This half of a toy's gear case carries one end of the crank shaft and gear pins. Origin: the crank axis on the parting plane; x forward, y up, z outward, in mm. The crank's 5 mm journal bears up to z 20.4 and takes 160 N when a leg is forced. Before it an 8.6 mm collar on the shaft ends at z 17.1, and beyond it the crank's hub starts at z 21.25. Gear pins of 2 mm reach z 12 at (-12.4, 0) and (-9.2, -12), where the gears end at z 10.1 and 6.3. A wheel of 10.35 radius on the crank axis rises to z 10.8. The motor, 20 across, 15 over its flats and 25 long, starts at x -28.3, y 0 and runs back; a 6 mm nose stands out 1.6 in front, and a 10 mm boss 2 behind. The other half has five screw bosses, 4.4 across and 3 high, at x -25.8 and 9.3 with y -21 and 17, and at (-57.1, -8.4); each takes a 2.2 mm tapping screw with a 4.2 mm head, put in from this half. Battery-box hooks enter at y 21, x -18.3 to 1.7, up to z 7. Outside, a 3 mm plywood frame at z 13 has a 19 mm hole on the crank axis, and a second plate an 18.2 mm one. 40,000 yearly.

So many bores and seats in one part, at 40,000 a year, call for injection moulding. ABS holds its size well enough for gear centres. Everything is shaped to draw along z, with 1.6 mm walls and 1 degree of draft outside.

A spigot fills the frame's 19 mm hole, and four small ribs bite into its rim, so the case is held on the crank axis itself. The nose beyond passes the second plate and holds the journal in a 5.2 mm bore, 3.6 mm long with its lead-in. The forced leg presses on the 2.4 mm that bear with 160/(5 × 2.4) = 13 MPa, which ABS stands.

The pin bosses stop at z 10.3 and 6.5, which leaves each gear 0.2 mm of play at this end. Round the crank's wheel the case is cleared by 0.4 mm.

Five sockets of 4.55 mm take the other half's bosses and line the halves up. Wells behind them sink the screw heads. The top wall is cut away for the hooks.

The part in CadQuery (millimetres):

```python
"""Right case. The program measures from the hip, so the crank axis lies at (-24.25, 14); the directions and z = 0 are the brief's."""

import cadquery as cq
from math import cos, radians, sin, tan

PLY = 3
PITCH = 30  # the body's axis u rises forward; v stands square to it; both start at the hip
FRAME_IN = 13
PIN_D = 2
CRANK_REACH = 28
MODULE = 0.5
PINION_Z = 10
WHEEL_Z = 40
WHEEL_TIP = 10.35
CENTRES = MODULE * (PINION_Z + WHEEL_Z) / 2 - 0.1  # under load the play on the pins opens it by 0.2
IDLER_ANGLE = -75
OUTPUT_AT = (-CRANK_REACH * cos(radians(PITCH)), CRANK_REACH * sin(radians(PITCH)))
CROWN_AT = (OUTPUT_AT[0] - CENTRES, OUTPUT_AT[1])
IDLER_AT = (CROWN_AT[0] + CENTRES * cos(radians(IDLER_ANGLE)), CROWN_AT[1] + CENTRES * sin(radians(IDLER_ANGLE)))
WHEEL_W = 2
PINION_W = 4.5
END_PLAY = 0.2
SECOND_Z = -0.2
THIRD_Z = 3.6
OUTPUT_ROOM = 0.4
GEAR_PIN_L = 24
JOURNAL_D, BEARING_PLAY = 5, 0.2  # the crank's journal, and how much wider its bore is
MOTOR_U = -52.5
MOTOR_FLATS = 15
MOTOR_L = 25
MOTOR_NOSE = 6
MOTOR_TAIL = 10
WALL, DRAFT, INSIDE_R, LEAD_IN = 1.6, 1, 0.5, 0.4
CLEAR_D = 2.4
HEAD_BORE = 4.8
SCREW_FLOOR = 1.5
CASE_U, CASE_V, CASE_R = (-54, -11), (-11, 35), 4
MOTOR_BAY_U, MOTOR_BAY_H = MOTOR_U - MOTOR_L - WALL - 0.2, 23.4
MOTOR_EAR, EAR_D = (MOTOR_BAY_U - 2, OUTPUT_AT[1] - 8.4), 7.2
CASE_SCREWS = [*[(u, v) for u in (CASE_U[0] + CASE_R, CASE_U[1] - CASE_R) for v in (CASE_V[0] + CASE_R, CASE_V[1] - CASE_R)], MOTOR_EAR]
DOWEL_D, DOWEL_L, DOWEL_PLAY = 4.4, 3, 0.15  # the left half's screw bosses reach into the right half's, and line the two up
SPIGOT_D, NOSE_D, SPIGOT_Z = 19, 18, FRAME_IN + 2 * PLY  # in the frame and in the second plate
CRUSH_RIBS, CRUSH, CRUSH_R = 4, 0.3, 0.6
BEARING_D = 7.6
BEARING_Z = SPIGOT_Z + 2
HOOK_U = sum(CASE_U) / 2
HOOK_SPAN = 20
HOOK_W = 14


def post(places, diameter, start, end, draft=DRAFT):
    """A round boss or hole that has its diameter at start and widens by the draft toward end."""
    height = abs(end - start)
    base, way = cq.Vector(0, 0, start), cq.Vector(0, 0, end - start)
    if draft:
        solid = cq.Solid.makeCone(diameter / 2, diameter / 2 + height * tan(radians(draft)), height, base, way)
    else:
        solid = cq.Solid.makeCylinder(diameter / 2, height, base, way)
    return cq.Workplane("XY").pushPoints(places).eachpoint(lambda loc: solid.moved(loc), True)


def hole(places, diameter, start, end, draft=0):
    return post(places, diameter, start, end, draft)


def lead_in(places, diameter, mouth, inward, size=LEAD_IN):
    """Countersinks holes whose mouths lie at that level; inward is the way that they run along z."""
    return hole(places, diameter, mouth + inward * size, mouth, 45)


def rib(at, size, start, end, draft=DRAFT / 2):
    """A rectangular rib or window that has its size at start and widens by the draft toward end."""
    grow = 2 * abs(end - start) * tan(radians(draft))
    return (
        cq.Workplane("XY", origin=(*at, start))
        .rect(*size)
        .workplane(offset=end - start)
        .rect(size[0] + grow, size[1] + grow)
        .loft(ruled=True)
    )


def spigot(at, diameter):
    """A boss that fills a hole in a frame; its ribs bite into the wood."""
    crush_rib = cq.Solid.makeCone(CRUSH_R, CRUSH_R - CRUSH / 3, PLY)
    ribs = (
        cq.Workplane("XY", origin=(*at, FRAME_IN))
        .polarArray(diameter / 2 - CRUSH_R + CRUSH, 180 / CRUSH_RIBS, 360, CRUSH_RIBS)
        .eachpoint(lambda loc: crush_rib.moved(loc), True)
    )
    return post([at], diameter, FRAME_IN + PLY, FRAME_IN, DRAFT / 2).union(ribs)


def screw_well(places, floor, mouth, bore=CLEAR_D):
    """A well for a screw's head, and a narrower hole for its shank through the floor that is left."""
    seat = floor + SCREW_FLOOR
    return hole(places, HEAD_BORE, seat, mouth, DRAFT / 2).add(hole(places, bore, floor, seat))


def case_block(inset):
    """The outside of a half case, or its room if the inset is the wall."""
    motor_bay = cq.Sketch().rect(40, MOTOR_BAY_H - 2 * inset).vertices().fillet(WALL + 0.8 - inset)
    outline = (
        cq.Sketch()
        .push([(sum(CASE_U) / 2, sum(CASE_V) / 2)])
        .rect(CASE_U[1] - CASE_U[0] - 2 * inset, CASE_V[1] - CASE_V[0] - 2 * inset)
        .reset()
        .vertices()
        .fillet(CASE_R - inset)
        .reset()
        .push([(MOTOR_BAY_U + inset + 20, OUTPUT_AT[1])])
        .face(motor_bay)
        .reset()
        .clean()
    )
    return (
        cq.Workplane("XY")
        .placeSketch(outline)
        .extrude(FRAME_IN - inset, taper=DRAFT)
        .faces(">Z")
        .edges()
        .fillet(INSIDE_R if inset else 2 * INSIDE_R)
    )


def case_half(crown_stop, idler_stop, journal, bearing_root):
    """Builds what both halves share, from the parting at z = 0 outward. The stops are where the bosses meet the gears; the bearing begins at its root."""
    floor, axis = FRAME_IN - WALL, OUTPUT_AT[1]
    body = (
        case_block(0)
        .union(post([MOTOR_EAR], EAR_D, 0, FRAME_IN - 2 * INSIDE_R, -DRAFT))
        .union(spigot(OUTPUT_AT, SPIGOT_D))
        .union(post([OUTPUT_AT], NOSE_D, FRAME_IN + PLY, SPIGOT_Z, -DRAFT))
        .faces(">Z")
        .edges()
        .chamfer(0.4)
        .cut(case_block(WALL))
        .cut(hole([OUTPUT_AT], NOSE_D - 2 * WALL, SPIGOT_Z - WALL, floor, DRAFT))
        .union(post([OUTPUT_AT], BEARING_D, BEARING_Z, SPIGOT_Z))
        .union(post([OUTPUT_AT], journal + 2 * WALL, bearing_root, SPIGOT_Z))
        .cut(hole([OUTPUT_AT], journal + BEARING_PLAY, BEARING_Z, bearing_root, DRAFT / 2))
        .cut(lead_in([OUTPUT_AT], journal + BEARING_PLAY, bearing_root, 1, 0.6))
    )
    for place, stop in ((CROWN_AT, crown_stop), (IDLER_AT, idler_stop)):
        body = (
            body.union(post([place], 4.2, stop, floor))
            .cut(hole([place], PIN_D, GEAR_PIN_L / 2 + 0.1, stop, DRAFT / 2))
            .cut(lead_in([place], PIN_D, stop, 1, 0.5))
        )
    hook_at, hook_size = (HOOK_U, CASE_V[1] - WALL / 2), (HOOK_SPAN, 2 * WALL)
    return (
        body.union(rib((MOTOR_U + 0.2 + 0.7, axis), (1.4, 12), 0, floor))  # motor bulkhead
        .union(rib((MOTOR_U - MOTOR_L / 2 + 1, axis), (14, 1.2), MOTOR_FLATS / 2, floor))  # bears on the motor's flat
        .cut(cq.Workplane("YZ", origin=(MOTOR_U, axis, 0)).circle(MOTOR_NOSE / 2).extrude(2))
        .cut(cq.Workplane("YZ", origin=(MOTOR_BAY_U, axis, 0)).circle(MOTOR_TAIL / 2).extrude(WALL + 0.3))
        .cut(rib(hook_at, hook_size, HOOK_W / 2, 0, DRAFT))  # takes the battery box's hooks
        .cut(rib(hook_at, hook_size, 0.8, 0, 45))
    )


floor, crown_stop = FRAME_IN - WALL, THIRD_Z + WHEEL_W + PINION_W + END_PLAY
result = (
    case_half(crown_stop, SECOND_Z + WHEEL_W + PINION_W + END_PLAY, JOURNAL_D, SPIGOT_Z - WALL)
    .cut(hole([OUTPUT_AT], 2 * (WHEEL_TIP + OUTPUT_ROOM), floor, crown_stop))
    .union(post(CASE_SCREWS[:-1], HEAD_BORE + 2, 0, floor))
    .cut(screw_well(CASE_SCREWS, DOWEL_L, FRAME_IN))
    .cut(hole(CASE_SCREWS, DOWEL_D + DOWEL_PLAY, DOWEL_L, 0))
    .cut(lead_in(CASE_SCREWS, DOWEL_D + DOWEL_PLAY, 0, 1, 0.3))
)
```
